We need a cover for eight wires lying in two banks of a network jack. Measure in mm, y forwards from the banks' rear end, z up from the underside of the jack's tray; the jack's feet reach 3.95 lower. The banks reach x ±6.95, y 0 to 13.8, z 13.6, with a 5.9 channel between them for the pairs. Slots across them at y 1.9, 4.5, 9.3 and 11.9 are 1.3 wide above z 10.1; wires lie on z 9, with cut ends sticking out sideways. Terminals fill x 4.0 to 5.5 there, up to z 12. Each bank has a hook at y 6.9: 1.1 wide, out to x ±7.4, its underside rising outwards from z 9.85. A ledge lies at z 8.65. The 6.5 cable leaves rearwards, or upwards on a tie with a 50 N pull. Behind the banks the jack has a tongue, its top at z 5.3, which takes a 2.5 tie and a 50 N pull rearwards. Stay below z 21 and 18.5 wide. It goes on and off by hand. Flame class V-0; 1,000,000 a year.

It must flex over the hooks and release again, so it is PC V0, injection moulded and left translucent. An arched roof, 1.1 mm thick, carries eight ribs. They are 1.1 mm wide, enter the 1.3 mm slots and end at z 10.2, just over the wires. Each rib is notched from x 3.8 to 5.7, up to z 12.4, to clear the terminal.

The cheeks are notched for the cut wire ends. The two inner notches also free a 3.4 mm wide finger, whose 1.4 mm eye drops over the hook. The end walls stop on the banks.

A 7.2 mm hole with a 4.6 mm slot to the front edge takes a cable that leaves upwards. Beside it stand two posts with knobs for the tie, 1.1 x 2.8 mm in section. They only steady the cable: I estimate that the hooks let go near 20 N, so the cap alone misses the 50 N pull by 30 N. I therefore keep that pull off the cap, and ask the designer of the panel that carries the jack for a fixed lug beside the cable, above z 21, which takes a 2.5 tie and 50 N upwards. The cable is tied there and left a little slack down to the cap, so that the hooks carry none of the pull. In a panel without such a lug the miss stands, and a cable under load must leave rearwards, tied to the jack's tongue.

The part in CadQuery (millimetres):

```python
"""Cap. Centred on its cable hole, which lies at the brief's y = 6.9; z is the brief's."""

import cadquery as cq
from math import radians, tan

DRAFT = 0.5
SLOPE = tan(radians(DRAFT))
PLAY = 0.1
WALL = 1.1  # roof and ribs: polycarbonate needs 1.0 to fill after draft
WIDTH = 16.5
OVERALL_H = 22.0
EDGE_R = 0.3
NOSE_R = 0.4
FOOT_Z = -3.95
BRIM_TOP = 8.65
BANK_TOP = 13.6
WIRE_X, WIRE_YS = 4.75, (-5.0, -2.4, 2.4, 5.0)
WIRE_Z = 9.0
HOOK_Z = 9.85
CAP_W, CHEEK_X = 16.2, 7.0
CAP_L, CAP_DRAFT, CAP_TOP, CHEEK_Z, ROOF_R = 13.7, 0.7, 15.6, BRIM_TOP + PLAY, 38.0
STUFFER_W, STUFFER_Z = 5.65, 10.0
NICK_W, NICK_H = 2.4, 0.4
RIB_Z, NOTCH_W, NOTCH_TOP = WIRE_Z + 1.2, 1.9, 12.4  # the ribs end over the wire and clear the IDC
STUB_W = 1.4  # room for the cut end of each wire
CAP_MARK_D, CAP_MARK_X, CAP_MARK_Y = 1.2, 4.4, 3.7
HOLE_D, THROAT_W = 7.2, 4.6
VENT_X, VENT_L = 4.55, 3.6
POST_X, POST_L, POST_TOP = 5.15, 2.8, FOOT_Z + OVERALL_H  # they locate a tie, and bear under 8 N sideways
KNOB_X, KNOB_H, KNOB_SLANT = 6.7, 0.8, 1.0
FINGER_EYE = 1.4
RIB_X = 6.7


def keyhole(grow=0):
    """Sketches the body's outline, grown by the draft."""
    return (
        cq.Sketch()
        .rect(CAP_W + 2 * grow, CAP_L + 2 * grow)
        .circle(HOLE_D / 2 - grow, mode="s")
        .push([(0, CAP_L / 2)])
        .rect(THROAT_W - 2 * grow, CAP_L, mode="s")
        .reset()
        .clean()
        .vertices("<Y or >Y")
        .fillet(NOSE_R + grow)
    )


def symmetric(plane, reach, *half):
    """Extrudes an outline both ways from its right half, given from the bottom up."""
    outline = [*half, *[(-u, v) for u, v in reversed(half)]]
    return cq.Workplane(plane).polyline(outline).close().extrude(reach, both=True)


def pair(reach, *outline):
    """Extrudes an outline that lies across the jack, and its mirror image, both ways along y."""
    return (
        cq.Workplane("XZ")
        .polyline(outline)
        .close()
        .extrude(reach, both=True)
        .mirror("YZ", union=True)
    )


lean, roof_axis = (BANK_TOP - CHEEK_Z) * SLOPE, (0, CAP_TOP - ROOF_R)

# Arched body with the keyhole for a cable that leaves upward
body_h = POST_TOP - CHEEK_Z
cap = (
    cq.Workplane("XY", origin=(0, 0, CHEEK_Z))
    .placeSketch(
        keyhole(),
        keyhole(body_h * tan(radians(CAP_DRAFT))).moved(cq.Location(cq.Vector(0, 0, body_h))),
    )
    .loft()
    .intersect(cq.Workplane("XZ").center(*roof_axis).circle(ROOF_R).extrude(CAP_L, both=True))
    .faces(">Z or <Z")
    .edges()
    .fillet(EDGE_R)
)

# Room for the banks. It leaves cheeks, stuffer walls, and ribs that press the wires down on both sides of each IDC; ejector pads between the ribs
room = symmetric("XZ", CAP_L, (CHEEK_X + lean, CHEEK_Z), (CHEEK_X, BANK_TOP))
vault = (
    cq.Workplane("XZ")
    .center(*roof_axis)
    .circle(ROOF_R - WALL)
    .extrude(max(WIRE_YS), both=True)
    .intersect(
        cq.Workplane("XY", origin=(0, 0, BANK_TOP))
        .box(2 * CHEEK_X, 2 * CAP_L, CAP_TOP - BANK_TOP, centered=(True, True, False))
    )
)
room = room.union(vault)
rib = symmetric("YZ", CAP_W, (WALL / 2, RIB_Z), (WALL / 2 + (CAP_TOP - RIB_Z) * SLOPE, CAP_TOP))
for y in WIRE_YS:
    room = room.cut(rib.translate((0, y, 0)))
stuffer_h = CAP_TOP - STUFFER_Z
stuffer = (
    cq.Workplane("XY", origin=(0, -CAP_L / 2, STUFFER_Z))
    .rect(STUFFER_W, CAP_L)
    .workplane(offset=stuffer_h)
    .rect(STUFFER_W + 2 * stuffer_h * SLOPE, CAP_L + 2 * stuffer_h * SLOPE)
    .loft(ruled=True)
)
cap = cap.cut(room.cut(stuffer))

notches = (
    cq.Workplane("XZ")
    .pushPoints([(x, (STUFFER_Z + NOTCH_TOP) / 2) for x in (-WIRE_X, WIRE_X)])
    .rect(NOTCH_W, NOTCH_TOP - STUFFER_Z)
    .extrude(CAP_L, both=True)
)
hollow = (
    cq.Workplane("XY", origin=(0, (WALL - CAP_L / 2) / 2, STUFFER_Z))
    .rect(STUFFER_W - 2 * WALL, CAP_L / 2 - WALL)
    .extrude(CAP_TOP - WALL - STUFFER_Z, taper=DRAFT)
)
nick = (
    cq.Workplane("XZ")
    .center(0, STUFFER_Z + NICK_H / 2)
    .rect(NICK_W, NICK_H)
    .extrude(CAP_L)
)
pads = (
    cq.Workplane("XY", origin=(0, 0, CAP_TOP - WALL - EDGE_R))
    .rarray(2 * CAP_MARK_X, 2 * CAP_MARK_Y, 2, 2)
    .circle(CAP_MARK_D / 2)
    .extrude(WALL / 2)
)
cap = cap.cut(notches).cut(hollow).cut(nick).union(pads)

# Tie posts between two windows. Their feet run from rib to rib and bear on the banks. They only steady the cable; its pull needs a lug on the panel
outer = POST_X + WALL
cap = cap.union(
    pair(WIRE_YS[2], (POST_X, BANK_TOP), (outer, BANK_TOP), (outer, CAP_TOP - WALL), (POST_X, CAP_TOP - WALL))
)
for low, high in ((VENT_X, POST_X), (outer, CHEEK_X)):
    cap = cap.cut(pair(VENT_L / 2, (low, BANK_TOP), (high, BANK_TOP), (high, CAP_TOP), (low, CAP_TOP)))
cap = cap.union(
    pair(POST_L / 2, (POST_X, BANK_TOP), (outer, BANK_TOP), (outer, POST_TOP - KNOB_H - KNOB_SLANT),
         (KNOB_X, POST_TOP - KNOB_H), (KNOB_X, POST_TOP), (POST_X, POST_TOP))
)

# Each cheek is notched for the wires' cut ends. The inner notches run up and free a finger, whose eye takes the bank's hook
stub = symmetric("YZ", WIDTH, (STUB_W / 2 + PLAY, CHEEK_Z), (STUB_W / 2, RIB_Z))
for y in (WIRE_YS[0], WIRE_YS[3]):
    cap = cap.cut(stub.translate((0, y, 0)))
slits = (
    cq.Workplane("XY", origin=(0, 0, CHEEK_Z))
    .rarray(WIDTH + RIB_X, 2 * WIRE_YS[2], 2, 2)
    .rect(WIDTH - RIB_X, STUB_W)
    .extrude(BANK_TOP - CHEEK_Z, taper=DRAFT)
)
eyes = pair(FINGER_EYE / 2, (CHEEK_X, HOOK_Z), (WIDTH, HOOK_Z), (WIDTH, BANK_TOP), (CHEEK_X, BANK_TOP))
cap = cap.cut(slits).cut(eyes)

result = cap
```
